A toothed belt on a robot's wrist motor has to be kept from running off the pulley's open end, and the pulley from creeping off its shaft. The belt must still come off for service.

The pulley's open end is the datum:
- Shaft end flush with it, with an M4 thread in the middle.
- Pulley 40.2 mm across the teeth. The back of the belt runs at 43.7 mm. The pulley's fixed rim at the other end is 46.
- A cover's roof lies 6 mm beyond.
- Speed up to 6,000 rpm, with the belt's edge rubbing now and then; a little coolant mist.
- Two motors in each arm, 600 pieces a year.

One flat disc does both jobs. It is 46 mm across like the pulley's fixed rim, so it stands 1.1 mm above the belt's back. A single M4 button screw clamps it over shaft end and pulley together.

The disc is 1 mm thick. With the screw's head, 2.2 mm high, it takes 3.2 of the 6 mm under the cover. The 4.5 mm hole needs no closer fit, since the disc only has to overlap the belt.

I cut it by laser from stainless sheet and deburr it. A coating would wear off where the belt rubs, and bare mild steel would rust there. For a belt change, the motor plate is loosened, one screw comes out and the belt slides off over the teeth.

The part in CadQuery (millimetres):

```python
"""Belt guide. Keeps the belt on a motor's pulley and the pulley on its shaft."""

import cadquery as cq

CLEARANCE = {3: 3.4, 4: 4.5, 5: 5.5, 6: 6.6, 8: 9, 10: 11, 12: 13.5, 16: 18}
PULLEY_FLANGE = 46

result = (
    cq.Workplane("XY")
    .circle(PULLEY_FLANGE / 2)
    .circle(CLEARANCE[4] / 2)
    .extrude(1)
)
```
